A row of lamps shines through a slot in a robot's steel nose. We need the translucent piece behind the slot that spreads their light into an even strip and closes the opening. Two per robot, 200 a year.

From the slot's centre: the slot is 306 mm long and 18 mm high. Three M3 studs stand on the steel's inner face at 120 mm left and right, 17 mm up, and in the middle, 17 mm down. Each has a foot 4.5 mm across and 1 mm high. Sleeves of 6 mm outside diameter slip over the studs behind your part and hold the lamp board 10 mm further back. A steel rib lies 25 mm below the centre, and the nose folds away 31 mm above it.

Temperatures run from 5 to 40 °C. It must not crack or buckle against the steel.

Opal acrylic scatters the light through its whole thickness, so a plain flat sheet does the job. It is 3 mm thick and laser-cut, which also leaves a clean edge and needs no tool.

At 314 by 48 mm it overlaps the slot by 4 mm at each end and 15 mm above and below. The height takes in all three studs and still ends 1 mm above the rib.

The holes are 5 mm, for two reasons. They drop over the 4.5 mm stud feet, so the sheet lies flat on the steel. They also leave room to grow: over 120 mm and 20 °C acrylic moves about 0.14 mm more than steel, and the hole has 0.25 mm on each side. The 6 mm sleeves still bear on the rim and hold the sheet. The corners are rounded to 2 mm.

The model, in build123d:

```python
"""Long diffuser."""

from build123d import *

LONG_LIGHT = 306
DIFFUSER_T = 3
DIFFUSER_H = 48
LONG_STUDS = [(-120, 17), (0, -17), (120, 17)]


def holes(d, points, on=Location(), deep=None):
    """Drills the piece in hand: right through, or only so deep under the face."""
    with Locations(*[on * Pos(*point) for point in points]):
        Cylinder(d / 2, 2 * (deep or 60), mode=Mode.SUBTRACT)


size = (LONG_LIGHT + 8, DIFFUSER_H)
t = DIFFUSER_T
studs = LONG_STUDS
hole = 5

with BuildPart() as plate:
    with BuildSketch():
        RectangleRounded(*size, 2)
    extrude(amount=t)
    holes(hole, studs)

result = plate.part
```
